The motor in a toy robot may give its wheel hub torque and nothing else: no side load, no end load. Design the piece on the motor shaft that does this.

Heights are along the shaft from the robot's middle. The shaft is 3 across, 2.5 over its flat, and runs from 33.5 to 43.5. Fixed screw heads below end at 36.2. The aluminium hub has a bore 18 across up to its floor at 37, then a slot 5.08 wide and 15.8 long with corners of radius 1.7, down to 41.8. The slot's mouth is chamfered 0.4. Past the slot a hole 3.1 across takes the shaft's end and centres the motor, whose mount can shift 0.25 until its screws are tightened. The hub is slid over this piece blind during assembly.

Torque peaks at 0.15 N m and reverses constantly. Lost motion must stay below 1 degree. The piece must come off the shaft again for a motor change. Need: 12,000 a year.

A flat block in the hub's slot passes torque and slides freely along the slot and in the axle's direction. It is 5 wide and 12 long. In the 5.08 slot it can rock 0.08 over its 6 mm half length, which is 0.8 degrees. A shorter block would lose more. Lengthwise it has at least 0.2 each way before its corners meet the slot's, so with a shaft slightly off centre that way the block doesn't push on the hub.

Across the slot it has only 0.04 each way. With the shaft off centre that way, one end presses before the other, and the gearbox can take up to 0.15 / 0.006 = 25 N from the side. So the block alone doesn't meet the need for no side load: the motor must be centred first, with the shaft's end in the hub's 3.1 hole while its mount is tightened. That still leaves up to 0.05, and whatever the play in the gearbox's bearing doesn't take up of it loads the shaft.

At 0.15 N m the two ends press with 0.15 / 0.012 = 12.5 N each.

It is 4.4 thick and sits from 36.7 to 41.1: 0.5 above the screw heads, 0.7 short of the slot's end, and about 4 deep in the slot.

I saw it from 12 x 6 section brass bar, mill it to 5 wide, +0.02 / -0, and ream the bore to 3.02. Bar drawn to 5 may be 0.075 under, and would lose 0.155 / 6, which is 1.5 degrees. Milled, the block loses at most 0.08 / 6, which is 0.8 degrees, and with the slot 0.02 over its size 0.1 / 6, which is 0.95 degrees. C360 cuts cleanly and takes a small thread well, and no shape here needs a mould. An M2.5 set screw comes in from one end, along the length, and bears on the shaft's flat. Low-strength thread lock, the grade for screws this small, keeps it from working loose as the torque reverses, and still lets a hex key undo it. A 4 mm screw ends 1 below the block's end, so nothing stands out to catch in the slot.

The model, in build123d:

```python
"""Drive dog."""

from functools import cache
from build123d import *

DOG_AT = 36.7
DOG_L = 12
DOG_W = 5
DOG_T = 4.4
DOG_BORE = 3.02
SET_SCREW_D = 2.5
LOW = (Align.CENTER, Align.CENTER, Align.MIN)


@cache
def make_drive_dog():
    """Set-screwed to the flat of the motor's shaft; it slides in the hub's slot, lengthwise and along the axle, but not across"""
    with BuildPart() as dog:
        with BuildSketch(Plane.XY.offset(DOG_AT)):
            Rectangle(DOG_W, DOG_L)
            Circle(DOG_BORE / 2, mode=Mode.SUBTRACT)
        extrude(amount=DOG_T)
        with Locations(Location((0, 0, DOG_AT + DOG_T / 2), (-90, 0, 0))):
            Cylinder(SET_SCREW_D / 2, DOG_L, align=LOW, mode=Mode.SUBTRACT)
    return dog.part


result = make_drive_dog()
```
